- Links a vertical lead screw to the arm that carries a dispensing head, so that the turning screw raises and lowers the arm.
- Origin: on the arm's flat outer face, at the centre of four M3 screw positions (±10 mm across, ±10 mm in height). The screws pass through the 3 mm arm into a rail block behind it.
- Lead nut: vertical axis 38 mm out from the face. Its 22 mm flange sits on a level face 22 mm below the origin. The 10.2 mm body reaches 11.5 mm below that face, and two M3 flange screws stand 8 mm to either side, parallel to the arm.
- Load: the screw stalls at 100 N, up or down.
- At the bottom of the stroke, the motor's shelf is 37 mm below the origin.
- Dry interior, 5 to 35 °C.
- 300 a year.

Two flat faces at right angles are all this job needs, so the bracket is 3 mm stainless 304, laser-cut and bent once.

- **Thickness:** the screw pulls 36.5 mm from the middle of the upright leg. Through the lower screw holes 23.2 mm of width remain: 100 N x 36.5 mm on 23.2 x 3²/6 = 35 mm³ gives 105 N/mm², about half of yield. In 2 mm sheet it would be about 240 N/mm², and the bracket would bend.
- **Upright leg:** 30 x 40 mm, with four 3.4 mm holes. The lower pair starts 7 mm above the bend, so bending does not pull the holes oval.
- **Level leg:** 50 mm long, which carries the whole 22 mm flange. The nut's body passes through a 10.5 mm hole.
- **Nut screws:** they thread straight into the sheet, six turns of M3, so no loose nuts are needed underneath.
- **Bend:** inside radius 3 mm, one sheet thickness.

The part in CadQuery (millimetres):

```python
"""Nut bracket. The origin is on the arm's face, level with the bracket's underside: 25 mm below the brief's. x points away from the arm, z up."""

import cadquery as cq

CLEAR = {2.2: 2.5, 2.5: 2.9, 3: 3.4, 4: 4.5}
long_holes = [(x, y) for x in (-10, 10) for y in (-10, 10)]
nut_bore = 10.5
nut_holes = [(-8, 0), (8, 0)]
row_y = 7
lift_z = 180
screw_y = -36.5
nut_shelf = 155
arm_y = 8.5
arm_t = 3

block_z = lift_z - nut_shelf
nut_x = arm_y - (row_y + screw_y)


def angle(t, half, leg, height):
    """Sheet bent once, inside radius t: the web stands on x = 0 and the leg lies along +x."""
    return (
        cq.Workplane("XZ")
        .polyline([(0, 0), (leg, 0), (leg, t), (t, t), (t, height), (0, height)])
        .close()
        .extrude(half, both=True)
        .edges(cq.selectors.NearestToPointSelector((t, 0, t)))
        .fillet(t)
        .edges(cq.selectors.NearestToPointSelector((0, 0, 0)))
        .fillet(2 * t)
        .edges("(|X and >Z) or (|Z and >X)")
        .fillet(3)
    )


sheet = angle(arm_t, 15, 50, 40)

block_screws = (
    cq.Workplane("YZ", origin=(0, 0, block_z))
    .pushPoints(long_holes)
    .circle(CLEAR[3] / 2)
    .extrude(arm_t)
)
nut_seat = (
    cq.Workplane("XY", origin=(nut_x, 0, 0))
    .circle(nut_bore / 2)
    .pushPoints([(y, x) for x, y in nut_holes])
    .circle(3 / 2)
    .extrude(arm_t)
)

result = sheet.cut(block_screws).cut(nut_seat)
```
